A robot's steel column comes up through the floor of a food compartment. Spills on that floor must not run down the hole to the drives.

Heights are from the floor's top, on the column's axis.

- Column: 28 mm diameter; it turns, and slides by 150 mm. The piece must not rub on it.
- Floor: 2 mm sheet with a 36.6 mm hole.
- Below it, from -2 to -12, lies an aluminium plate with a 36 mm bore, widened to 40.4 mm over its top 3 mm. The plate is screwed up against the floor after the piece is in.
- The robot's foot, 124 mm across, comes down to +7.
- No screws or glue, so that it can be changed.
- Milk, sauce and daily wiping with cleaner.
- 200 a year.

A raised rim keeps a spill out. The robot's foot comes down to 7 mm above the floor, so I let the rim stand 5 mm high and keep 2 mm free.

The bore is 29.2 mm, which leaves 0.6 mm all round the column. This is a drip collar, so it guides nothing and the column's bearings do all the work.

The lower part, 35.94 mm in diameter, centres it in the plate's 36 mm bore. A flange of 40 mm diameter and 2.9 mm thickness lies in the widened top of that bore. The floor closes over it with 0.1 mm to spare, so the collar is held without screws and isn't squeezed. Above the flange, a 36 mm neck passes through the floor's hole. There is no seal round it, so a little of a standing spill may creep past; that is to be tested.

Acetal takes up hardly any water, stands the cleaner, and wouldn't score the column if they ever touched. All the surfaces are round, so it is turned from bar.

The part in build123d (millimetres):

```python
"""Deck bush."""

import math
from build123d import *

DECK_BUSH = [(14.6, -12), (17.4, -12), (17.97, -11), (17.97, -5), (20, -5), (20, -2.1), (18, -2.1), (18, 4), (17, 5), (15.4, 5), (14.6, 4)]  # a drip collar, 0.6 clear of the column


def course(points, inset=0, t=0, closed=False):
    """Lines and arcs through (x, y) or (x, y, radius), moved `inset` to the left. With t, radii are a sheet's inner ones."""
    spots, count, corners = [Vector(*p[:2]) for p in points], len(points), []
    for k, here in enumerate(spots):
        come = (here - spots[k - 1]).normalized() if k or closed else (spots[1] - here).normalized()
        go = (spots[(k + 1) % count] - here).normalized() if k < count - 1 or closed else come
        turn = math.atan2(come.cross(go).Z, come.dot(go))
        middle = (Vector(-come.Y, come.X) + Vector(-go.Y, go.X)).normalized()
        tip = here + middle * (inset / math.cos(turn / 2))
        radius = points[k][2] if len(points[k]) > 2 else t
        if radius and abs(turn) > 1e-6:
            radius += t - inset if turn > 0 else inset
            reach = radius * math.tan(abs(turn) / 2)
            crown = tip + middle * math.copysign(radius / math.cos(turn / 2) - radius, turn)
            corners.append((tip - come * reach, crown, tip + go * reach))
        else:
            corners.append((tip,))
    edges = []
    for k, corner in enumerate(corners):
        if len(corner) == 3:
            edges.append(Edge.make_three_point_arc(*corner))
        ahead = corners[(k + 1) % count][0]
        if (k < count - 1 or closed) and (ahead - corner[-1]).length > 1e-6:
            edges.append(Edge.make_line(corner[-1], ahead))
    return edges


def outline(points, inset=0):
    """A closed sketch through corners that run anticlockwise."""
    return Face(Wire(course(points, inset, closed=True)))


def turned(profile, axis="z", mode=Mode.ADD):
    """Revolves a profile of (radius, height) about the y or z axis."""
    revolve((Plane.XZ if axis == "z" else Plane.XY) * outline(profile), Axis.Z if axis == "z" else Axis.Y, mode=mode)


with BuildPart() as part:
    turned(DECK_BUSH)

result = part.part
```
